- Two a year, for the upper end stops of a small lift.
- Each holds a rubber buffer, 10 mm across and 15 long, that hangs down by an M4 stud 10 mm long.
- It sits in the inside corner of a 20 x 20 x 2 mm steel angle post. From the two inner faces, the buffer's axis is 8 mm away both ways. The corner between those faces has a root radius of up to 3.5 mm.
- The carriage comes up against the buffer at 52 mm/s and presses with up to 80 N, or 320 N if the motor's current limit fails.
- The post is part of a welded frame, painted afterwards, for indoor use.
- A worn buffer must come out by hand.

A square of plate welded into the corner is held along two edges, which suits a push from below. I cut it from 3 mm S355 by laser, 16 x 16 mm, so that a hole in the very middle lies 8 mm from both faces of the post. The hole is drilled and tapped M4, so the buffer screws in and out by hand. A spare M4 screw stays in it while the frame is painted, to keep the thread clean.

The post's root isn't sharp, and a square corner would ride up on it and hold the tab off both faces. A 3 mm chamfer on that one corner cures it.

Even if only one edge carried the load, of which the chamfer leaves 13 mm, 320 N at 8 mm over 13 x 3² / 6 = 19.5 mm³ gives 131 MPa, well under yield. The same piece, turned half round, fits the opposite post.

CAD program (CadQuery, mm):

```python
"""Stop tab."""

import cadquery as cq

ROOT_RELIEF = 3  # chamfer on what lies in an angle's root
TAB_W = 16
STOP_TAB_T = 3
ON_FLOOR = (True, True, False)

ORIGIN = [(0, 0)]

result = (
    cq.Workplane("XY")
    .box(TAB_W, TAB_W, STOP_TAB_T, centered=ON_FLOOR)
    .edges("|Z and >X and <Y")
    .chamfer(ROOT_RELIEF)
    .faces(">Z")
    .workplane(origin=(0, 0, STOP_TAB_T))
    .pushPoints(ORIGIN)
    .hole(4)
)
```
